Behind a small stepper sits its driver board, which needs a cover that also takes the cables and cools the driver. Depths run back from the motor's rear face, positions from the shaft axis.
- Motor: 28.2 mm square. Its four corners, from 8.95 outward, are recessed 2.2, with M2.5 threads at (±11.5, ±11.5).
- Board: within ±12.3, with corners cut away beyond 8.55; rear side at depth 8.2. Screw heads rise 2 behind it.
- Driver: 4.1 square at (0.5, −3.9), making up to 0.6 W. A soft pad 6.4 square is pressed to 2.3 between board and cover.
- Cables leave toward +y: an M8 panel socket with 5 mm of M8×1 thread, and an M6 gland or plug. The board's plugs face them at depth 9.7, x 3 and −5.8.
- Indoor use, IP20.
- 1,200 a year.

Heat and threads both point to metal, so the cap is milled from 6061-T6. Inside, a boss rises to depth 10.5 and meets the pad at its pressed height, so the driver's heat spreads into the whole cap.

The cavity is a cross with 1.3 mm outer walls, leaving four solid corners for the M2.5 screws. These corners continue 2.2 mm past the joint into the motor's recesses and locate the cap. At the other end, 2.2 mm corner reliefs sink the button heads.

A 1.3 mm wall can't hold an M8 thread. I draw the back out by 5 mm into a boss 22 mm wide, which gives 6.3 mm of metal. Socket and gland sit side by side there, with 3 mm between their holes. The holes run 8.5 mm deep so that they also break through the cavity's rounded corners.

The model, in FreeCAD:

```python
"""Rear cap. Z = 0 is its outer end and +Z points to the motor, whose rear face lies at Z = 16.5: depth = 16.5 - Z. The back is the +Y side."""

import math

import FreeCAD as App
import Part
from FreeCAD import Vector

CLEAR = {1.6: 1.8, 2: 2.2, 2.5: 2.7}
LEAD_IN = 0.3
MOTOR_W = 28.2
MOTOR_CORNER = 1.6
MOTOR_BOLTS = 11.5
CAP_H, CAP_POST_H, CAP_POST = 16.5, 2.2, 9.05
CAP_RELIEF, CAP_RELIEF_H = 8.9, 2.2
CAP_ROOM, CAP_ROOM_R, CAP_FLOOR = 12.8, 2.2, 3.2
INLET_W, INLET_Y, INLET_R, INLET_TOP, INLET_DEPTH = 22, MOTOR_W / 2 + 5, 2, 13.5, 8.5  # a boss at the cap's back
SOCKET_AT = (4.2, 7.9)
GLAND_AT = (-5.8, 6.8)
BOARD_T = 1.2
SPACER_H = 7
DRIVER_AT = (0.5, -3.9)
PAD_W = 6.4
PAD_R = 1
PAD_GAP = 2.3
PAD_SEAT_H = CAP_H - SPACER_H - BOARD_T - PAD_GAP


def corners(x, y, centre=0):
    return [(centre + i * x, j * y) for i, j in ((1, 1), (-1, 1), (-1, -1), (1, -1))]


MOTOR_HOLES = corners(MOTOR_BOLTS, MOTOR_BOLTS)


def prism(points, z, height):
    outline = Part.makePolygon([Vector(x, y, z) for x, y in points + points[:1]])
    return Part.Face(outline).extrude(Vector(0, 0, height))


def upright(solid):
    """The upright edges of a prism."""
    middle = (solid.BoundBox.ZMin + solid.BoundBox.ZMax) / 2
    return [e for e in solid.Edges if abs(e.CenterOfMass.z - middle) < 1e-3]


def rim(solid, z):
    """The edges at that height."""
    return [e for e in solid.Edges if all(abs(v.Z - z) < 1e-6 for v in e.Vertexes)]


def rounded(length, width, radius, at, z, height):
    x, y = at
    block = Part.makeBox(length, width, height, Vector(x - length / 2, y - width / 2, z))
    return block.makeFillet(radius, upright(block))


def motor_body(height):
    half = MOTOR_W / 2
    flat = half - MOTOR_CORNER
    points = [(half, flat), (flat, half), (-flat, half), (-half, flat),
              (-half, -flat), (-flat, -half), (flat, -half), (half, -flat)]
    body = prism(points, 0, height)
    return body.makeFillet(1.2, upright(body))


def corner_pockets(start, z, height, size=12):
    """Four pockets that open outward from start, each rounded about a motor screw."""
    return [rounded(size, size, MOTOR_BOLTS - start, at, z, height)
            for at in corners(start + size / 2, start + size / 2)]


def cross(half, arm, radius, z, height):
    """The room between the four screw posts of a rear cap."""
    post = Vector(MOTOR_BOLTS, MOTOR_BOLTS, 0)
    post_r = MOTOR_BOLTS - arm
    # each arm's corner is eased by an arc tangent to its end wall and to the round post
    x = half - radius
    y = MOTOR_BOLTS - math.sqrt((post_r + radius) ** 2 - (MOTOR_BOLTS - x) ** 2)
    ease = Vector(x, y, 0)
    angle = math.atan2(MOTOR_BOLTS - y, MOTOR_BOLTS - x)
    start = Vector(half, y, 0)
    middle = ease + Vector(math.cos(angle / 2), math.sin(angle / 2), 0) * radius
    touch = ease + Vector(math.cos(angle), math.sin(angle), 0) * radius
    inner = MOTOR_BOLTS - post_r / math.sqrt(2)

    def swapped(p):
        return Vector(p.y, p.x, 0)

    quarter = [
        Part.Arc(start, middle, touch).toShape(),
        Part.Arc(touch, Vector(inner, inner, 0), swapped(touch)).toShape(),
        Part.Arc(swapped(touch), swapped(middle), swapped(start)).toShape(),
        Part.LineSegment(swapped(start), Vector(-y, half, 0)).toShape(),
    ]
    edges = [e.rotated(Vector(0, 0, 0), Vector(0, 0, 1), 90 * i) for i in range(4) for e in quarter]
    room = Part.Face(Part.Wire(edges)).extrude(Vector(0, 0, height))
    return room.translated(Vector(0, 0, z))


def inlet_boss(z, height):
    """A rear cap's outline, drawn out at the back."""
    half = MOTOR_W / 2
    side = [(half, 0), (half, half - MOTOR_CORNER), (INLET_W / 2, INLET_Y)]
    boss = prism(side + [(-x, y) for x, y in side[::-1]], z, height)
    return boss.makeFillet(INLET_R, [e for e in upright(boss) if abs(e.CenterOfMass.y - INLET_Y) < 1e-3])


cap = motor_body(CAP_H + CAP_POST_H)
cap = cap.makeChamfer(LEAD_IN, rim(cap, 0))
cap = cap.fuse(inlet_boss(CAP_RELIEF_H, INLET_TOP - CAP_RELIEF_H)).removeSplitter()

around_posts = Part.makeBox(2 * MOTOR_W, 2 * MOTOR_W, CAP_POST_H, Vector(-MOTOR_W, -MOTOR_W, CAP_H))
around_posts = around_posts.cut(corner_pockets(CAP_POST, CAP_H, CAP_POST_H))
cap = cap.cut(around_posts)
cap = cap.cut(cross(CAP_ROOM, CAP_POST, CAP_ROOM_R, CAP_FLOOR, CAP_H - CAP_FLOOR)).removeSplitter()
cap = cap.fuse(rounded(PAD_W, PAD_W, PAD_R, DRIVER_AT, CAP_FLOOR, PAD_SEAT_H - CAP_FLOOR)).removeSplitter()
cap = cap.cut(corner_pockets(CAP_RELIEF, 0, CAP_RELIEF_H))

bores = [Part.makeCylinder(CLEAR[2.5] / 2, CAP_H + CAP_POST_H, Vector(x, y, 0)) for x, y in MOTOR_HOLES]
for d, (x, z) in ((8, SOCKET_AT), (6, GLAND_AT)):
    bores.append(Part.makeCylinder(d / 2, INLET_DEPTH, Vector(x, INLET_Y, z), Vector(0, -1, 0)))
cap = cap.cut(bores)

result = cap.removeSplitter()
Part.show(result)
```
